- A robot's upper arm has two servos, tail to tail. Two of these pieces, one in front and one behind, join them.
- Datum: the shoulder roll axis, which runs fore and aft (y); x is sideways, z up.
- Shoulder servo: flange faces at y = ±16, with M2 threads at x = ±13.5, z = −22.5 and −30.5, and at x = ±8, z = −36. Its cover stands 3 mm proud within x = ±10.3, down to z = −32.5.
- Elbow servo: axis along x at z = −96, top at z = −57.5, edges at y = ±16. Its flange faces at x = ±16 have M2 threads at y = ±13.5, z = −65.5 and −73.5. Its covers lie within y = ±10.3.
- Room: fork cheeks turn at y = ±21 and x = ±21. The elbow fork's base, 24 mm wide, turns 25 mm from the elbow axis, forward up to 110° of bend.
- Load: 1.5 N m, the servos' stall torque, in any direction.
- Four a year.

The two servos lie a quarter turn apart, so one flat face cannot reach both sets of threads. The plate seats on the shoulder servo's flange, and two lips turn inward over the elbow servo's side flanges. Printed in ABS on its outer face with the lips up, it needs no supports.

The plate is 3 mm thick and the lips 2.7 mm, so everything stays inside the fork cheeks at 21 mm. A notch 21.1 mm wide clears the shoulder servo's cover, and the lips stop 0.25 mm short of the elbow's. The plate ends at z = −80.5, 7 mm beyond the last lip screws. At 110° of bend the edge of the elbow fork's base comes to 25 cos 20° − 12 sin 20° = 19.4 mm from the arm's middle, and the front plate's outer face stands at 19 mm, which leaves 0.4 mm. A plate of 3.3 mm would leave 0.1 mm, less than a print's tolerance.

Six countersunk M2 screws hold the face and two hold each lip. Front and back plates stand 35 mm apart, middle to middle, so 1.5 N m pulls each with 1.5 / 0.035 = 43 N. The shape is symmetrical, so one file serves all four places.

CAD program (CadQuery, mm):

```python
"""Arm plate."""

import cadquery as cq

BOTH = (1, -1)
SUNK_HEAD = {2: 3.8, 2.5: 4.7, 3: 5.5, 6: 13.44}
SUNK_LAND = {2: 0.3, 2.5: 0.3, 3: 0.3, 6: 0}
HOLE_PLAY = 0.3
AX_HALF = 16
AX_FLANGE = 16
AX_COVER_HALF = 10.3
AX_COVER_TAIL = 32.5
AX_ROW, AX_STATIONS = 13.5, (-6.5, -14.5, -22.5, -30.5)
AX_END_HOLES = [(s * 8, -36) for s in BOTH]
COVER_PLAY = 0.25
UPPER_ARM, ARM_HALF, ARM_PLATE_T = 96, 18.7, 3  # the plate's thickness leaves the elbow fork's base 0.4 at full bend


def symmetric(half):
    """A whole outline from the half with u > 0."""
    return half + [(-u, v) for u, v in reversed(half)]


def round_corners(body, u, v, r):
    """Round the two upright edges at x = +-u, z = v."""
    return (
        body.edges("|Y")
        .filter(lambda e: abs(abs(e.Center().x) - u) < 0.01 and abs(e.Center().z - v) < 0.01)
        .fillet(r)
    )


def sunk_holes(plane, centres, size, depth):
    """Cutters for countersunk holes in the face on a workplane that looks outward."""
    head, r, land = SUNK_HEAD[size] / 2, (size + HOLE_PLAY) / 2, SUNK_LAND[size]
    top = 0.2
    cutter = (
        cq.Workplane("XZ")
        .polyline([(0, top), (head + 0.1, top), (head + 0.1, 0.1 - land), (r, r - head - land), (r, -depth), (0, -depth)])
        .close()
        .revolve(360, (0, 0, 0), (0, 1, 0))
        .val()
    )
    return plane.pushPoints(centres).eachpoint(lambda loc: cutter.moved(loc), useLocalCoordinates=True, combine=False)


ARM_FACE_SCREWS = [(s * AX_ROW, y) for s in BOTH for y in AX_STATIONS[2:]] + AX_END_HOLES
ARM_LIP_SCREWS = [(-AX_ROW, -UPPER_ARM - y) for y in AX_STATIONS[2:]]

face, notch, end = -AX_FLANGE - ARM_PLATE_T, AX_COVER_HALF + COVER_PLAY, -80.5
tail = -AX_COVER_TAIL - COVER_PLAY

plate = (
    cq.Workplane("XZ", origin=(0, -AX_FLANGE, 0))
    .polyline(symmetric([(notch, tail), (notch, -19), (ARM_HALF, -19), (ARM_HALF, end), (notch, end), (notch, -64)]))
    .close()
    .extrude(ARM_PLATE_T)
)
for u, v, r in [(notch, tail, 1), (notch, -19, 1), (ARM_HALF, -19, 1.5), (ARM_HALF, end, 1), (notch, end, 1), (notch, -64, 2)]:
    plate = round_corners(plate, u, v, r)

window = (
    cq.Workplane("XZ", origin=(0, -AX_FLANGE, (-54 - 44.5) / 2))
    .rect(22, 54 - 44.5)
    .extrude(ARM_PLATE_T)
    .edges("|Y")
    .fillet(2.5)
)
plate = plate.cut(window).faces("<Y").edges().chamfer(0.7)

lip = (
    cq.Workplane("YZ", origin=(AX_FLANGE, 0, 0))
    .polyline([(-AX_HALF, -48), (-notch, -58), (-notch, end + 1), (-AX_HALF, end + 1)])
    .close()
    .extrude(ARM_HALF - AX_FLANGE)
    .cut(sunk_holes(cq.Workplane("YZ", origin=(ARM_HALF, 0, 0)), ARM_LIP_SCREWS, 2, ARM_HALF - AX_FLANGE))
)
plate = plate.union(lip).union(lip.mirror("YZ"))
plate = plate.cut(sunk_holes(cq.Workplane("XZ", origin=(0, face, 0)), ARM_FACE_SCREWS, 2, ARM_PLATE_T))

result = plate
```
